Under a lifting deck, a roller presses up with as much as 7 kN against the upper flange of a steel channel, and would bend it. The flange is 50 mm wide and 4.8 mm thick. The roller covers the strip from 17 to 49 mm from the channel's outer face and travels 392 mm along it. Above lie two deck cross members, each 50 mm wide, with their undersides 25 mm over the flange and their centres 882.5 mm apart; the roller stays between them. Design the piece that fills this gap and stiffens the flange. It is welded into a frame that is then galvanised, for outdoor use. The yearly need is 50.

First, what the bare flange does. The load stands about 22 mm from the bend at the wall. If 100 mm of flange shares it, the stress is 7,000 × 22 / (100 × 4.8² / 6), about 400 MPa, more than S355 yields at. So the flange needs backing all along the roller's way.

A rectangular tube, 40 × 25 × 2 mm and laid flat, fills the 25 mm gap exactly. Its 40 mm width covers the roller's strip, with an upright wall near each side of it. Lengthwise it is about fifty times as stiff as the flange, so it spreads the roller's load along the channel.

I saw it to 932.5 mm, which reaches the outer faces of both cross members and gives each a full 50 mm seat. The ends stay open, so zinc runs through without drilled holes.

The part in build123d (millimetres):

```python
"""Track backer."""

from build123d import *

FRAME_TUBE = (50, 50, 3)
PACKER_TUBE = (40, 25, 2)
DECK_CROSS_Y = 882.5


def shape(*points):
    """A polygon; a third number rounds that corner."""
    if sum(a[0] * b[1] - a[1] * b[0] for a, b in zip(points, points[1:] + points[:1])) < 0:
        points = points[::-1]
    face = Face(Wire.make_polygon([p[:2] for p in points]))
    for x, y, r in (p for p in points if len(p) > 2):
        face = face.fillet_2d(r, [face.vertices().sort_by_distance((x, y, 0))[0]])
    return face


def oblong(w, h, r=0):
    return shape(*((x * w / 2, y * h / 2, r)[: 3 if r else 2] for x, y in ((1, 1), (-1, 1), (-1, -1), (1, -1))))


def hollow(w, h, wall):
    """Cold-formed hollow section, EN 10219."""
    return Face(oblong(w, h, 2 * wall).outer_wire(), [oblong(w - 2 * wall, h - 2 * wall, wall).outer_wire()])


with BuildPart() as part:
    extrude(hollow(*PACKER_TUBE), amount=DECK_CROSS_Y + FRAME_TUBE[0])

result = part.part
```
